An electric gripper has to hang beside a robot's tool flange. Take the flange's centre as datum, with z pointing into the flange. The flange has four M6 threads on Ø50 at 45°, an Ø31.5 pilot bore 6.5 mm deep, and a Ø6 pin hole at x = 25. The gripper's middle is at x = 88, and its mounting face lies at y = −18.5 and looks towards −y. It has four M3 threads on a 20 mm square centred at z = −14.5, with a Ø3 pin hole at x = 78 and, 20 mm from it on the square's middle line, a slot for the second pin, 3 mm wide and 4 mm long in x. Its fingertips end at z = −93, where a collision may push with 140 N. The part comes off when customers change tools; 150 a year.

One piece, milled from 6061 plate, keeps flange and gripper in a fixed relation. A disc of Ø88 bolts to the flange, and a side plate 7 mm thick runs out to x = 127 behind the gripper.

The 29 mm height follows from the gripper's screws: on their 20 mm square they keep 4.5 mm to each edge. A sideways push of 140 N bends the plate's root, 48 mm away, with 28 MPa, and twists it with about 27 MPa. Both are small against 275 MPa. An 8 mm radius eases the root.

The disc's underside is hollowed to Ø72, which leaves a 9 mm web and saves about 0.2 kg at the end of the arm. A pilot 4 mm high centres the part, and a pin at x = 25 sets its angle. Two pressed pins place the gripper.

The part in FreeCAD (millimetres):

```python
"""Bracket. z = 0 lies on the tool flange's face."""

import math
import FreeCAD as App
import Part
from FreeCAD import Vector

CLEAR = {3: 3.4, 4: 4.5, 5: 5.5, 6: 6.6, 8: 9}
FIT = 0.04  # play of a pilot, off the shaft
PRESS = 0.02  # seats of pins are reamed this much under size
CLOCK_PIN_D = 3
TOOL_CIRCLE = 50
TOOL_PILOT = 31.5
TOOL_PIN = 6
BRACKET_D, BRACKET_H, BRACKET_REACH, BRACKET_PLATE_T, BRACKET_BLEND, BRACKET_TIP = 88, 29, 127, 7, 8, 2.5
BRACKET_POCKET_D, BRACKET_FLOOR, BRACKET_PILOT_H, PIN_SHANK = 72, 9, 4, 6
GRIPPER_T = 29
GRIPPER_X = 88
GRIPPER_Y = -4
GRIPPER_HOLES = 20


def around(diameter, angles, z=0):
    """Places on a bolt circle."""
    return [Vector(diameter / 2 * math.cos(math.radians(a)), diameter / 2 * math.sin(math.radians(a)), z) for a in angles]


def evenly(count, first=0):
    return [first + 360 * k / count for k in range(count)]


def grid(x, y):
    return sorted({(i * x / 2, j * y / 2) for i in (-1, 1) for j in (-1, 1)})


TOOL_SCREWS = evenly(4, 45)
PLATE_FACE = GRIPPER_Y - GRIPPER_T / 2  # the bracket's face that the gripper is screwed to
GRIPPER_SCREWS = [Vector(GRIPPER_X + x, PLATE_FACE - BRACKET_PLATE_T, z - BRACKET_H / 2) for x, z in grid(GRIPPER_HOLES, GRIPPER_HOLES)]
GRIPPER_PINS = [Vector(GRIPPER_X + x, PLATE_FACE - BRACKET_PLATE_T, -BRACKET_H / 2) for x, _ in grid(GRIPPER_HOLES, 0)]


def blend(y, side):
    """Start, middle and end of the arc from the disc to the plate's face at y, which looks to side (1 or -1)."""
    cy = y + side * BRACKET_BLEND
    reach = BRACKET_D / 2 + BRACKET_BLEND
    center = Vector(math.sqrt(reach**2 - cy**2), cy, 0)
    to_disc = center * (-1 / reach)
    to_plate = Vector(0, -side, 0)
    middle = (to_disc + to_plate).normalize()
    return [center + d * BRACKET_BLEND for d in (to_disc, middle, to_plate)]


def bracket_outline():
    back, front = PLATE_FACE - BRACKET_PLATE_T, PLATE_FACE
    low = blend(back, -1)
    high = blend(front, 1)
    x = BRACKET_REACH - BRACKET_TIP
    k = BRACKET_TIP * math.sqrt(0.5)
    tip_low = [
        Vector(x, back, 0),
        Vector(x + k, back + BRACKET_TIP - k, 0),
        Vector(BRACKET_REACH, back + BRACKET_TIP, 0),
    ]
    tip_high = [
        Vector(BRACKET_REACH, front - BRACKET_TIP, 0),
        Vector(x + k, front - BRACKET_TIP + k, 0),
        Vector(x, front, 0),
    ]
    curves = [
        Part.Arc(*low),
        Part.LineSegment(low[2], tip_low[0]),
        Part.Arc(*tip_low),
        Part.LineSegment(tip_low[2], tip_high[0]),
        Part.Arc(*tip_high),
        Part.LineSegment(tip_high[2], high[2]),
        Part.Arc(high[2], high[1], high[0]),
        Part.Arc(high[0], Vector(-BRACKET_D / 2, 0, 0), low[0]),
    ]
    return Part.Face(Part.Wire([c.toShape() for c in curves]))


bracket = bracket_outline().extrude(Vector(0, 0, -BRACKET_H))

pilot_r = (TOOL_PILOT - FIT) / 2
pilot = Part.makePolygon([
    Vector(0, 0, -1),
    Vector(pilot_r, 0, -1),
    Vector(pilot_r, 0, BRACKET_PILOT_H - 0.5),
    Vector(pilot_r - 0.5, 0, BRACKET_PILOT_H),
    Vector(0, 0, BRACKET_PILOT_H),
    Vector(0, 0, -1),
])
pilot = Part.Face(pilot).revolve(Vector(0, 0, 0), Vector(0, 0, 1), 360)
bracket = bracket.fuse(pilot).removeSplitter()

down = Vector(0, 0, -1)
across = Vector(0, 1, 0)
cuts = [Part.makeCylinder(BRACKET_POCKET_D / 2, BRACKET_H, Vector(0, 0, -BRACKET_FLOOR), down)]
cuts += [Part.makeCylinder(CLEAR[6] / 2, BRACKET_H, p, down) for p in around(TOOL_CIRCLE, TOOL_SCREWS)]
cuts.append(Part.makeCylinder((TOOL_PIN - PRESS) / 2, PIN_SHANK, Vector(TOOL_CIRCLE / 2, 0, 0), down))
cuts += [Part.makeCylinder(CLEAR[3] / 2, BRACKET_PLATE_T, p, across) for p in GRIPPER_SCREWS]
cuts += [Part.makeCylinder((CLOCK_PIN_D - PRESS) / 2, BRACKET_PLATE_T, p, across) for p in GRIPPER_PINS]
for tool in cuts:
    bracket = bracket.cut(tool)

result = bracket.removeSplitter()
Part.show(result)
```
